One hand, no tools: that is how a drone's folding arm has to be locked open and released, by a captive ring round the joint. Measured from the split between the two halves, the hub-side half carries a greased, anodised M40 × 1.5 male thread in 7075 aluminium for 7.5 mm inboard, then a 1.5 mm O-ring on a 37.8 seat 2.5 mm wide. The outer half has a flange of 38.2 diameter that ends 15 mm outboard, and behind it a 34 mm sleeve on which the ring must slide back. The rotor's lift bends the joint with up to 40 N m, a hand gives about 3 N m, and 1,200 rings are needed a year.

I make it a union nut: the thread holds one half and an inward lip pulls the other against it. It is turned from 6061-T6 tube in one set-up, bored, threaded and parted, then anodised.

It is 29 mm long and 44 mm across, enough for a hand. The lip is 3 mm thick and bored 34.2, so it bears on the flange's back and slides on the sleeve. The bore over the flange is 38.4. At the inner end it opens to 40.4, which squeezes the O-ring to 1.3 mm so that it resists creeping.

Three N m gives about 0.7 kN. In flight the bending exceeds what that can hold shut, so the ring itself carries the pull. At its thinnest, 44 outside and 40.4 inside, 40 N m makes 17 MPa. It is strong enough; wear in the thread must be tested.

The model, in CadQuery:

```python
"""Lock collar."""

import cadquery as cq

SLEEVE_D = 34
COLLAR_D, COLLAR_FROM, COLLAR_TO = 44, 324, 353
COLLAR_THREAD = 40
THREAD_FROM = 327.5
SPLIT = 335
LAND_D, LIP_T, COLLAR_PLAY = 38.2, 3, 0.2  # the flange passes the thread's core
MOUTH_D, UNDERCUT_W = 40.4, 2.5  # the collar's bore at each end of its thread
EDGE = 0.5  # lead-in chamfers


def along_arm(*outline):
    """A lathe profile of (distance from the drone's centre, diameter) corners, for revolve about x."""
    return cq.Workplane("XY").polyline([(r - SPLIT, d / 2) for r, d in outline]).close()


COLLAR_BORE = LAND_D + COLLAR_PLAY
LIP_FROM = COLLAR_TO - LIP_T

collar = along_arm(
    (COLLAR_FROM, MOUTH_D + 2 * EDGE), (COLLAR_FROM + EDGE, MOUTH_D), (THREAD_FROM, MOUTH_D), (THREAD_FROM, COLLAR_THREAD), (SPLIT, COLLAR_THREAD), (SPLIT, MOUTH_D), (SPLIT + UNDERCUT_W, MOUTH_D),
    (SPLIT + UNDERCUT_W, COLLAR_BORE), (LIP_FROM, COLLAR_BORE), (LIP_FROM, SLEEVE_D + COLLAR_PLAY), (COLLAR_TO, SLEEVE_D + COLLAR_PLAY),
    (COLLAR_TO, COLLAR_D - 2 * EDGE), (COLLAR_TO - EDGE, COLLAR_D), (COLLAR_FROM + EDGE, COLLAR_D), (COLLAR_FROM, COLLAR_D - 2 * EDGE),
).revolve(360, (0, 0, 0), (1, 0, 0))

result = collar
```
